- Horizontal base plate at the drive end of a driverless stacker; 150 a year, indoors.
- Datum: steering axis, +x to the forks, mm.
- Slewing bearing below, 250 outside, race 200: eight M10 on 226 from 22.5°, 6 mm dowels at 0° and 180°. It pushes up with 7 kN.
- Steering motor above at (0, −162): pilot 80, four M6 on 100 at 45°, 6 mm dowels at x ±49. Its pinion meshes with a gear on the steering axis.
- M18 sensor: (88, 140).
- Spring stems, spigot 23.6: (20, ±268).
- Battery, M8: (151, −50), (151, 320). Slides, M5: x 190 and 340, y −120, 100, 320.
- Cable grommets, 30: (−135, ±215). Lashing holes, 16: (603, ±364).
- Skirt below: 760 wide, rear at x −205, corners cut by 115. Cross walls at x 375.
- Mast rails: x 500 to 630, |y| 303 to 345. Cylinders, 56 across: (475, ±286).

Everything here bolts or welds to one level, so one flat plate does it: 15 mm S355, cut by laser and drilled in a jig. That thickness takes the full 10 mm that the motor's M6 screws reach into it. Between the 200 mm bearing opening and the 81 mm motor opening a bridge of 21.5 mm remains.

The gear centres are the hard part. Welding moves the plate, so the four 6 mm dowel holes are reamed afterwards, in one jig. The pilot opening is 1 mm wide of its motor, so only the dowels locate it.

The outline follows the skirt with a 5 mm overhang, a ledge for the weld. In front, the middle stops at x 395, well behind the cylinders. Two ears run on outside them to hold the mast rails; their inner edges at y 320 pass the cylinders with 6 mm to spare.

The part in CadQuery (millimetres):

```python
"""Deck. Carries the drive unit; its two ears reach forward round the mast rails.

The dowel holes for the slewing bearing and the steering motor are reamed in one jig after welding: they fix the gears' centre distance.

Here x = 0 is the middle of the mast rails, 565 ahead of the steering axis, so the brief's x is this x plus 565; z = 0 is the plate's underside."""

import math
import cadquery as cq

CLEAR = {3: 3.4, 4: 4.5, 5: 5.5, 6: 6.6, 8: 9, 10: 11, 12: 13.5, 16: 17.5}
SENSOR_THREAD = 18
SIDES = (1, -1)
OUTER_DEPTH = 130
OUTER_Y = 345
OUTER_BACK = -OUTER_DEPTH / 2
BODY_REAR = -770
BODY_HALF = 380
BODY_CUT = 115
DECK_T = 15
DECK_LAP = 5
DECK_FRONT = -170
EAR_INSIDE = 320
EAR_FRONT = 72
LASH_HOLE = (38, 364)
CASTER_Y = 268
STEM_X = -545
STEM_SPIGOT = 24
STEER_X = -565
GEAR_MODULE = 2
HELIX = 12
PINION_TEETH = 18
WHEEL_TEETH = 72
COUNTER_Y = GEAR_MODULE * (PINION_TEETH + WHEEL_TEETH) / 2 / math.cos(math.radians(HELIX))
CASE_LID_R = 100
RING_MODULE = 3
RING_TEETH = 90
STEER_TEETH = 18
STEER_Y = -RING_MODULE * (RING_TEETH + STEER_TEETH) / 2
STEER_PILOT = 80
STEER_PCD = 100
SLEW_RACE = 200
SLEW_PCDS = (174, 226)
HOME_R = 165
HOME_ANGLE = math.acos((HOME_R ** 2 + COUNTER_Y ** 2 - CASE_LID_R ** 2) / (2 * HOME_R * COUNTER_Y))
HOME_X, HOME_Y = HOME_R * math.sin(HOME_ANGLE), HOME_R * math.cos(HOME_ANGLE)  # the edge of the gear case's lid passes the switch with the wheel straight
DOWEL = 6
BATTERY_AT = (-300, 100)
BATTERY_FEET = [(-114, -150), (-114, 220)]
SLIDE_PITCH = 150
SLIDE_SCREW_YS = (-220, 0, 220)
DECK_LEADS = [(-700, 215), (-700, -215)]
GROMMETS = {"Deck grommet": (30, DECK_T)}  # hole, wall


def cut_corners(front, rear, half, cut, inset=0):
    """The plan of a body whose two rear corners are cut at 45 degrees, from the left front round to the right."""
    rear, half, cut = rear + inset, half - inset, cut - inset * (2 - math.sqrt(2))
    return [(front, half), (rear + cut, half), (rear, half - cut), (rear, cut - half), (rear + cut, -half), (front, -half)]


def circle_of(pcd, count, start=0, x=0, y=0):
    return [(x + pcd / 2 * math.cos(a), y + pcd / 2 * math.sin(a)) for a in (math.radians(start + 360 * k / count) for k in range(count))]


def both_sides(x, y):
    return [(x, s * y) for s in SIDES]


BATTERY_SCREWS = [(BATTERY_AT[0] + x, BATTERY_AT[1] + y) for x, y in BATTERY_FEET]
SLIDES = [(BATTERY_AT[0] + s * SLIDE_PITCH / 2, BATTERY_AT[1]) for s in SIDES]
SLIDE_SCREWS = [(x, y + along) for x, y in SLIDES for along in SLIDE_SCREW_YS]
SLEW_BOLTS = [circle_of(pcd, 8, 22.5) for pcd in SLEW_PCDS]
SLEW_DOWELS, STEER_DOWELS = circle_of(SLEW_PCDS[1], 2), both_sides(0, STEER_PILOT / 2 + 9)
DECK_DOWELS = [(STEER_X + x, y) for x, y in SLEW_DOWELS] + [(STEER_X + x, STEER_Y) for _, x in STEER_DOWELS]
STEER_SCREWS = circle_of(STEER_PCD, 4, 45)

half = BODY_HALF + DECK_LAP
_, side, rear = cut_corners(0, BODY_REAR, BODY_HALF, BODY_CUT, -DECK_LAP)[:3]

# the corners of the +y half
corners = [(DECK_FRONT, EAR_INSIDE), (OUTER_BACK, EAR_INSIDE), (OUTER_BACK, OUTER_Y), (EAR_FRONT, OUTER_Y),
           (EAR_FRONT, half), side, rear]
deck = cq.Workplane("XY").polyline(corners + [(x, -y) for x, y in corners[::-1]]).close().extrude(DECK_T)

for corner, radius in [((DECK_FRONT, EAR_INSIDE), 10), ((EAR_FRONT, half), 36), (side, 18), (rear, 18)]:
    for x, y in both_sides(*corner):
        deck = deck.edges("|Z").edges(cq.selectors.NearestToPointSelector((x, y, DECK_T / 2))).fillet(radius)

deck = (
    deck.faces(">Z").workplane(origin=(0, 0, DECK_T))
    .pushPoints(both_sides(*LASH_HOLE)).hole(16)
    .pushPoints(DECK_DOWELS).hole(DOWEL)
    .pushPoints(BATTERY_SCREWS).hole(8)
    .pushPoints(DECK_LEADS).hole(GROMMETS["Deck grommet"][0])
    .pushPoints(SLIDE_SCREWS).hole(5)
    .pushPoints(both_sides(STEM_X, CASTER_Y)).hole(STEM_SPIGOT)
)

# slewing bearing, home switch and steering motor, from the steering axis
result = (
    deck.faces(">Z").workplane(origin=(STEER_X, 0, DECK_T))
    .pushPoints([(0, 0)]).hole(SLEW_RACE)
    .pushPoints(SLEW_BOLTS[1]).hole(CLEAR[10])
    .pushPoints([(HOME_X, HOME_Y)]).hole(SENSOR_THREAD)
    .pushPoints([(0, STEER_Y)]).hole(STEER_PILOT + 1)
    .pushPoints([(x, STEER_Y + y) for x, y in STEER_SCREWS]).hole(6)
)
```
